The cap is the outer half of a free hip pivot on a worn leg frame, and it ends the hip's travel.

Datum: the pivot's axis and the belt disc's outer face, z outward. On the left leg, seen from outside, 0° is rearward and 90° up; the right leg is mirrored and takes the same cap.

- Belt disc: 70 mm across, M3 threads at radius 31, at 30°, 90° and 150°.
- Ball bearing 20 × 32 × 7 at z 3 to 10. The cap carries its inner ring, 23.8 mm outside.
- Link: a round head, 54 mm across, at z 0.5 to 10. Its neck fills 262° to 348° when the wearer stands, and must stop after 100° clockwise and 30° the other way.
- Room: radius 35.5.

The leg unit hangs on it with about 16 N, and the wearer's leg pushes at the stops. Indoor use. We need four a year.

The neck sets the rim. Turned 100° clockwise, its edge at 262° reaches 162°; turned 30° back, the other edge reaches 18°. So the rim runs from 18° to 162°, and its ends are the stops. It spans radius 27.5 to 35, which clears the head by 0.5 mm and holds the three countersunk M3 screws.

I print the cap in PLA on its outer face, because four a year pay for no tool and the load is small. The journal is then milled to 20.02 mm, a light press in the bearing, since a printed surface isn't round enough. A shoulder of 23 mm touches only the inner ring, which is 23.8 mm outside, and holds the 4 mm cover plate 0.5 mm off the turning head. The rim reaches down to the disc, so the screws clamp solid material. A shallow ring groove marks the outer face.

The model, in build123d:

```python
"""Hip cap, drawn about the pivot's axis, z outward; the belt disc's outer face lies at z = -4.5."""

import math
from build123d import *

EDGE, LEAD_IN = 0.6, 0.5  # the outer face's broken edge; the bevel on the journal's end
CLEAR = {2.5: 2.9, 3: 3.4, 4: 4.5, 5: 5.5}
SUNK_HEAD = {3: 6.72, 4: 8.96, 5: 11.2}  # ISO 10642
HIP_BEARING = (20, 23.8, 32, 7)  # 6804
KNEE_BEARING = (40, 44.4, 52, 7)  # 6808
JOURNAL_GRIP = 0.02
HIP_JOURNAL, KNEE_JOURNAL = (bearing[0] + JOURNAL_GRIP for bearing in (HIP_BEARING, KNEE_BEARING))
HIP_D, HEAD_D, HIP_PLAY = 70, 54, 0.5
RIM_SWEEP = 144
HIP_CAP_T = 4
HIP_SCREW_R = 31
HIP_SCREW_ANGLES = (30, 90, 150)
CAP_RING_D = 51
CAP_RING_W = 1.4
CAP_RING_DEPTH = 0.5
CAP_RING_SWEEP = 260
HIP_SHOULDER_D = 23
BAR_T = 14
BAR_OUT = 10
BAR_IN = BAR_OUT - BAR_T


def polar(radius, angle):
    return radius * math.cos(math.radians(angle)), radius * math.sin(math.radians(angle))


def level(z, facing=1):
    """The plane at height z; facing -1 looks down, and keeps x."""
    return Plane((0, 0, z), x_dir=(1, 0, 0), z_dir=(0, 0, facing))


def spots(points, z, facing=1):
    """Places for holes and fasteners at height z, whose heads look up or down."""
    return [Pos(x, y, z) * Rot(0 if facing > 0 else 180, 0, 0) for x, y in points]


def sunk_hole(d, depth):
    CounterSinkHole(CLEAR[d] / 2, SUNK_HEAD[d] / 2, depth, counter_sink_angle=90)


def turned(profile):
    """The solid that (radius, z) points sweep about z."""
    with BuildPart() as body:
        with BuildSketch(Plane.XZ):
            Polygon(*profile, align=None)
        revolve(axis=Axis.Z)
    return body.part


def ring_sector(inside, outside, start, sweep):
    """What lies between two radii, from the angle start on."""
    with BuildSketch() as sector:
        with BuildLine():
            inner, outer = (CenterArc((0, 0), radius, start, sweep) for radius in (inside, outside))
            Line(inner @ 0, outer @ 0)
            Line(inner @ 1, outer @ 1)
        make_face()
    return sector.sketch


HIP_SCREWS = [polar(HIP_SCREW_R, angle) for angle in HIP_SCREW_ANGLES]
CAP_IN, DISC_FACE = BAR_OUT - HIP_CAP_T, BAR_IN - HIP_PLAY
HEAD_OUT = CAP_IN - HIP_PLAY
RIM_START = 90 - RIM_SWEEP / 2

journal = HIP_JOURNAL / 2
with BuildPart() as cap:
    with BuildSketch(level(CAP_IN)):
        Circle(HIP_D / 2)
    extrude(amount=HIP_CAP_T)
    chamfer(cap.edges().sort_by(Axis.Z)[-1], EDGE)
    with BuildSketch(level(DISC_FACE)):  # its ends stop the link
        add(ring_sector(HEAD_D / 2 + HIP_PLAY, HIP_D / 2, RIM_START, RIM_SWEEP))
    extrude(amount=CAP_IN - DISC_FACE)
    add(turned([(0, CAP_IN), (HIP_SHOULDER_D / 2, CAP_IN), (HIP_SHOULDER_D / 2, HEAD_OUT), (journal, HEAD_OUT),
                (journal, DISC_FACE + LEAD_IN), (journal - LEAD_IN, DISC_FACE), (0, DISC_FACE)]))  # journal
    with BuildSketch(level(BAR_OUT)):
        with BuildLine():
            ring = CenterArc((0, 0), CAP_RING_D / 2, 90 - CAP_RING_SWEEP / 2, CAP_RING_SWEEP)
        SlotArc(ring, CAP_RING_W)
    extrude(amount=-CAP_RING_DEPTH, mode=Mode.SUBTRACT)
    with Locations(*spots(HIP_SCREWS, BAR_OUT)):
        sunk_hole(3, BAR_OUT - DISC_FACE)

result = cap.part
```
